On each side of a rock breaker's forearm a shut-off valve for the hammer's oil has to be mounted on a closed, welded steel tube with 12 mm walls that must stay unpierced. The valve's foot is 60 mm along the arm and 62 mm across; two M8 screws, 44 mm apart across the arm, pass through it and stand out by 10 mm, and its hose connections lie 22.5 mm above the foot with ferrules of 36 mm diameter. The valve weighs 1.5 kg and is tugged by heavy hoses; 80 of this part are needed a year.

The screws need thread, but the tube may not be drilled, or water would get in. A thick pad welded on the tube provides the thread outside the wall.

S355 plate of 15 mm is enough: the screws enter by 10 mm, more than their own diameter, and end 5 mm short of the tube. The two M8 holes can therefore be tapped right through in a jig before the pad is welded on, which is easier than tapping blind. The pad is 60 mm long like the valve and 70 mm across, so 4 mm stands out beyond the valve on each side.

It also lifts the hoses. Their centres come 37.5 mm off the tube, so a 36 mm ferrule clears it by 19.5 mm. The pad is painted with the arm.

The model, in build123d:

```python
"""Valve pad."""

import math
from build123d import *

STOP_PAD_T = 15
ON = (Align.CENTER, Align.CENTER, Align.MIN)


def chamfered(profile):
    """The points of a turned profile; a corner (r, z, c) is broken by c."""
    points = []
    for before, here, after in zip(profile[-1:] + profile[:-1], profile, profile[1:] + profile[:1]):
        for other in (before, after) if len(here) > 2 else (None,):
            share = here[2] / math.dist(here[:2], other[:2]) if other else 0
            points.append(tuple(h + (o - h) * share for h, o in zip(here[:2], other or here)))
    return points


def half_section(profile):
    with BuildSketch(Plane.XZ) as sketch:
        Polygon(*chamfered(profile), align=None)
    return sketch.sketch


METRIC_PITCH = {6: 1, 8: 1.25, 10: 1.5, 12: 1.75, 16: 2, 20: 2.5, 24: 3, 30: 3.5}
TAP_DRILL = {6: 5, 8: 6.8, 10: 8.5, 12: 10.2, 16: 14, 20: 17.5}


def drill(at, along, d, depth, flat=False):
    """A drilled hole; depth counts to the end of its full diameter."""
    return dict(at=tuple(at), along=tuple(along), d=d, depth=depth, flat=flat)


def tap(at, along, size, length, depth=None):
    """A tapped hole; size is a coarse metric one, or (major diameter, pitch, tap drill)."""
    major, pitch, core = size if isinstance(size, tuple) else (size, METRIC_PITCH[size], TAP_DRILL[size])
    return dict(drill(at, along, core, depth or length + 3 * pitch), tap=major, pitch=pitch, length=length)


def tap_through(spots, size, thickness):
    return [tap((x, y, thickness), (0, 0, -1), size, thickness + 2 * METRIC_PITCH[size]) for x, y in spots]


def drilled(holes):
    """What the drills and taps take away."""
    solids = []
    for h in holes:
        r, depth = h["d"] / 2, h["depth"]
        mouth = [(h["tap"] / 2, -1), (h["tap"] / 2, h["length"]), (r, h["length"])] if "tap" in h else [(r, -1)]
        section = half_section([(0, -1), *mouth, (r, depth), (0, depth + (0 if h["flat"] else 0.6 * r))])
        solids.append(Plane(h["at"], z_dir=h["along"]).location * Solid.revolve(section.face(), 360, Axis.Z))
    return solids


STOP_VALVE_SCREWS = [(0, -22), (0, 22)]
STOP_PAD_HOLES = tap_through(STOP_VALVE_SCREWS, 8, STOP_PAD_T)

with BuildPart() as pad:
    Box(60, 70, STOP_PAD_T, align=ON)
    add(drilled(STOP_PAD_HOLES), mode=Mode.SUBTRACT)

result = pad.part
```
